On the driven crank of an orbital plate shaker, one part takes 0.19 N·m from a 3 mm round belt, turning at a third of the speed of a motor pulley of 30 mm pitch diameter, and also balances half of the moving table with 1,780 g·mm opposite the crank pin, at up to 1,200 rpm. Heights count from the crank's 20 mm collar, on which the part stands: a 15.97 mm seat rises to 18.5 mm and has a flat on the pin's side, 7 mm from the axis and centred at 5 mm; the belt's mid-plane is at 13.5 mm, and a bearing cup orbits above 20 mm. There is room for a radius of 60 mm inside a dry case at 5 to 40 °C, and 3,000 are needed a year.

Belt drive and balance share one iron disc. A third of the motor pulley's speed asks for a pitch diameter of 3 × 30 = 90 mm, so the disc is 92 mm across with a 3.3 mm round groove for the belt.

The imbalance comes from a window on the pin's side, between radii of 20.5 and 38.5 mm over 120°. It removes (38.5³ − 20.5³) / 3 × 2 sin 60° × 9 mm × 0.0072 g/mm³ = 1,810 g·mm, or about 1,760 after draft and corner radii, close to the target. In aluminium the same window would give only 660 g·mm.

I sand-cast the part with the window in it, at 2° draft, then turn bore, groove, end faces, and the hub and rim, which are drawn without draft. The disc is 9 mm thick and centred on the belt, so its top lies at 18 mm, 2 mm below the bearing cup. A 28 mm hub reaches down to the collar. An M4 set screw through it meets the crank's flat, which passes on the torque and fixes the window's direction.

CAD program (OpenSCAD, mm):

```openscad
// Weighted pulley.

$fn = 180;
eps = 0.01;

CAST_DRAFT = 2;
SEAT_Z = 62;
SEAT_D = 16;
SET_Z = 5;
BELT_Z = 75.5;
BELT_D = 3;
BIG_D = 90;
GROOVE_W = 3.3;
GROOVE_RIM = 1;
PULLEY_W = 9;
WEIGHT_HUB_D = 28;
WEIGHT_ARC = 120;
PULLEY_WINDOW = [20.5, 38.5];
WINDOW_FILLET = 4;

module belt_groove(pitch) {
    rotate_extrude()
        translate([(pitch - BELT_D) / 2, 0])
            hull()
                for (x = [GROOVE_W / 2, 2.5 * GROOVE_W])
                    translate([x, 0]) circle(d = GROOVE_W, $fn = 48);
}

module set_screw_hole(z) {
    translate([0, 0, z])
        rotate([0, 90, 0])
            cylinder(r = 4 / 2, h = WEIGHT_HUB_D / 2 + 1, $fn = 96);
}

function polar(r, a) = [r * cos(a), r * sin(a)];

// n + 1 points from angle a to angle b, less skip points at each end
function arc(centre, r, a, b, n, skip = 0) =
    [for (i = [skip : n - skip]) centre + polar(r, a + (b - a) * i / n)];

// Outline of the window at height z, drawn in by the draft
function window_outline(z) =
    let (
        inset = z * tan(CAST_DRAFT),
        half = WEIGHT_ARC / 2,
        f = WINDOW_FILLET,
        r_in = PULLEY_WINDOW[0] + f,
        r_out = PULLEY_WINDOW[1] - f,
        a_in = half - asin(f / r_in),
        a_out = half - asin(f / r_out)
    )
    concat(
        arc([0, 0], PULLEY_WINDOW[1] - inset, -a_out, a_out, 60, 1),
        arc(polar(r_out, a_out), f - inset, a_out, half + 90, 24),
        arc(polar(r_in, a_in), f - inset, half + 90, a_in + 180, 24),
        arc([0, 0], PULLEY_WINDOW[0] + inset, a_in, -a_in, 60, 1),
        arc(polar(r_in, -a_in), f - inset, 180 - a_in, 270 - half, 24),
        arc(polar(r_out, -a_out), f - inset, 270 - half, 360 - a_out, 24)
    );

// Cast in on the crank pin's side, so that the other side is the heavy one.
module pulley_window() {
    low = -eps;
    high = PULLEY_W + eps;
    bottom = window_outline(low);
    top = window_outline(high);
    n = len(bottom);

    translate([0, 0, BELT_Z - PULLEY_W / 2 - SEAT_Z])
        polyhedron(
            points = concat(
                [for (p = bottom) [p[0], p[1], low]],
                [for (p = top) [p[0], p[1], high]]
            ),
            faces = concat(
                [[for (i = [0 : n - 1]) i]],
                [[for (i = [n - 1 : -1 : 0]) n + i]],
                [for (i = [0 : n - 1])
                    let (j = (i + 1) % n) [i, n + i, n + j, j]]
            ),
            convexity = 4
        );
}

module pulley() {
    difference() {
        union() {
            cylinder(d = WEIGHT_HUB_D, h = BELT_Z - SEAT_Z);
            translate([0, 0, BELT_Z - SEAT_Z])
                difference() {
                    cylinder(r = BIG_D / 2 + GROOVE_RIM, h = PULLEY_W, center = true);
                    belt_groove(BIG_D);
                }
        }
        pulley_window();
        set_screw_hole(SET_Z);
        translate([0, 0, -eps])
            cylinder(d = SEAT_D, h = BELT_Z - SEAT_Z + PULLEY_W / 2 + 2 * eps);
    }
}

pulley();
```
